A robot's gripper is built on a flat plate, 3.04 mm thick, which meets an upright mounting face at right angles. Two of these pieces, one on each side of the plate, make the connection.

From the mounting face and the plate's middle plane:
- Two M3 screws go through plate and both pieces, 5.7 mm ahead of the face and 6 mm either side of the centre line.
- The mounting face has M3 screws on the centre line, 7 mm above and below the plate's middle plane.
- The plate is 20 mm wide here and starts 1.2 mm ahead of the face.
- On one side, gears of 15.8 mm radius sweep 1.5 mm above the plate. Their centres are 23.2 mm ahead and 14.25 mm to each side.
- Bending moment at the joint: 0.7 N m, when the jaws are pressed on the floor.

Yearly need: 6,000.

The gears leave only 1.5 mm above the plate, so the piece must be thin and still take the moment. The screws in the mounting face are 14 mm apart, so one of them pulls with 0.7 / 0.014 = 50 N. It acts 5.5 mm above the plate's surface and bends the upright by about 275 N mm.

I choose an angle of 0.91 mm stainless steel, 19 mm wide. At the bend that gives 275 / 2.6 mm³ = 105 MPa, about half of yield. The foot keeps 0.6 mm from the gears.

The foot is 9.5 mm long and the upright 9 mm high. The holes are 3.4 mm, so plate and face can be aligned before tightening. The inside bend radius equals the sheet's thickness, which keeps the bend clear of screw heads and nuts. The upright's corners are rounded by 6 mm and the foot's by 2 mm.

A progressive die makes the piece complete. The same shape serves above and below the plate.

The part in build123d (millimetres):

```python
"""Claw lug. x = 0 is the mounting face, and -x points ahead; z = 0 is the plate's surface, 1.52 mm from its middle plane."""

from build123d import *

M3_CLEAR = 3.4
HORN_RING = 7
CLAW_T = 3.04
LUG_T, LUG_W, LUG_FOOT, LUG_H, LUG_SCREW_X, LUG_SCREW_IN = 0.91, 19, 9.5, 9, 6, 5.7


def rounded_polygon(corners):
    """A face through (x, y) or (x, y, corner radius)."""
    with BuildSketch(mode=Mode.PRIVATE) as sketch:
        Polygon(*[c[:2] for c in corners], align=None)
        for x, y, r in (c for c in corners if len(c) == 3):
            fillet(sketch.vertices().sort_by_distance((x, y, 0))[0], r)
    face = sketch.sketch.face()
    return face if face.normal_at().Z > 0 else -face


def angle_section(foot, upright, t, r):
    """A bent angle with its outer corner at the origin, the foot along -x and the upright along +y."""
    return rounded_polygon([(-foot, 0), (0, 0, r + t), (0, upright), (-t, upright), (-t, t, r), (-foot, t)])


def row(count, pitch):
    return [(k - (count - 1) / 2) * pitch for k in range(count)]


with BuildPart() as lug:
    with BuildSketch(Plane.XZ):
        add(angle_section(LUG_FOOT, LUG_H, LUG_T, LUG_T))
    extrude(amount=LUG_W / 2, both=True)
    fillet(lug.edges().filter_by(Axis.X).group_by(Axis.Z)[-1], LUG_H - 3)
    fillet(lug.edges().filter_by(Axis.Z).group_by(Axis.X)[0], 2)
    with Locations(*[(-LUG_SCREW_IN, y, 0) for y in row(2, 2 * LUG_SCREW_X)], Location((0, 0, HORN_RING - CLAW_T / 2), (0, 90, 0))):
        Hole(M3_CLEAR / 2)

result = lug.part
```
